- Pivot on which one arm of a small brake lever swings 5 to 7° each time the brake works.
- Datum: inner face of the fixed ear, 0, measured outward along the pin.
- Fixed ear: 0 to 2, hole reamed to 3.00. The pin must stay in it without further parts, and must not stand out past 0.
- Lever arm: 9.7 to 11.7, hole reamed to 3.05. It turns freely and must not come off; 0.3 of end play is wanted.
- Load: up to 10 N across the pin at the lever arm.
- It goes in from the lever's side, in one push.
- 7,200 a year, in a dry, closed joint.

At 7,200 a year a plain headed pin is cheapest cold headed, in one blow from 23MnB4 wire. It is then hardened and its shank ground.

One diameter serves both fits. Ground to 3.02 mm, the shank presses into the 3.00 hole with 0.02 mm and runs in the 3.05 hole with 0.03 mm of play. The shank is 12 mm long, so its tip ends flush with the ear and the head stops 0.3 mm from the lever arm.

The pin stands out of the ear as a cantilever. With 10 N at 8.7 mm from the ear, it sees 87 N mm / 2.65 mm³ = 33 MPa, which is little for this steel. The head is 4.6 mm across and 0.8 mm thick, enough to retain the arm. A 0.2 mm chamfer leads the tip in.

The part in OpenSCAD (millimetres):

```openscad
// Brake pin. The lever's pivot, pressed in until its tip is flush.
// Z points outward, as in the brief, but z = 0 is the underside of the head: the ear's inner face lies at z = -12.

$fn = 96;

PIN_TIGHT = 0.01;
PIN_D = 3;
PIN_LENGTH = 12;
PIN_RIM = 0.8;
PIN_HEAD = 0.8;
CHAMFER = 0.2;

module pin_outline(d, length) {
    r = d / 2 + PIN_TIGHT;
    head = d / 2 + PIN_RIM;
    polygon([
        [0, -length],
        [r - CHAMFER, -length],
        [r, -length + CHAMFER],
        [r, 0],
        [head, 0],
        [head, PIN_HEAD - CHAMFER],
        [head - CHAMFER, PIN_HEAD],
        [0, PIN_HEAD]
    ]);
}

rotate_extrude()
    pin_outline(PIN_D, PIN_LENGTH);
```
